A robot cleaner drives into skirting boards and chair legs all day, and its hard plastic bumper would mark them. Design the soft strip that touches first. It sits on the bumper's outer face, a vertical cylinder of radius 160 mm that covers the front half circle. The free band on that face runs from 21.5 to 33.8 mm above the floor; a glossy window begins above it. The strip must stand further out than anything else on the bumper, over nearly the whole half circle. The worst knock is 200 N, straight ahead into a wall. It sees dust, damp and daylight, and must not stain light paint. One per robot, 50,000 a year.

The first touch may come from any side, so the strip runs 87° each way from the front, about 486 mm along its glued face. EPDM stands daylight and damp and gives under a knock. Common black grades can leave carbon black and oil on light paint, so the order must name a non-marking, non-staining grade; a sample still has to be rubbed and pressed against white paint before the grade is settled. I mould it to its curve at radius 160, so it lies on the bumper without pulling at the glue.

It is 4 mm high, from 29.5 to 33.5 mm above the floor, just under the window. It stands out 1.7 mm at the bottom and 1.5 mm at the top; the slope lets it leave the mould. The upper outer edge has a 0.6 mm radius. The back is plain over its full height, to give the glue all the area there is.

CAD program (build123d, mm):

```python
"""Buffer."""

from math import radians, sin, tan
from build123d import *

BODY_R = 160


def outline(*corners):
    """A sketch through corners (x, y) or (x, y, radius)."""
    points, runs = [Vector(*c[:2]) for c in corners], []
    for k, c in enumerate(corners):
        p, a, b = points[k], (points[k - 1] - points[k]).normalized(), (points[(k + 1) % len(points)] - points[k]).normalized()
        if len(c) > 2 and c[2]:
            half = radians(a.get_angle(b)) / 2
            runs.append([p + a * (c[2] / tan(half)), p + (a + b).normalized() * (c[2] / sin(half) - c[2]), p + b * (c[2] / tan(half))])
        else:
            runs.append([p])
    edges = []
    for run, following in zip(runs, runs[1:] + runs[:1]):
        edges += [Edge.make_three_point_arc(*run)] if len(run) == 3 else []
        edges += [Edge.make_line(run[-1], following[0])] if (run[-1] - following[0]).length > 1e-6 else []
    face = Face(Wire(edges))
    return face if face.normal_at().Z > 0 else -face


def turned(profile, at=(0, 0), start=90, sweep=360):
    """A profile of corners (r, z) or (r, z, radius), revolved about the upright axis through `at`."""
    solid = Solid.revolve(outline(*profile).moved(Plane.XZ.location), sweep, Axis.Z)
    return solid.moved(Location((*at, 0), (0, 0, start)))


def front_arc(profile, angle):
    return turned(profile, start=-90 - angle, sweep=2 * angle)


with BuildPart() as buffer:
    add(front_arc([(BODY_R, 29.5), (BODY_R + 1.7, 29.5), (BODY_R + 1.5, 33.5, 0.6), (BODY_R, 33.5)], 87))

result = buffer.part
```
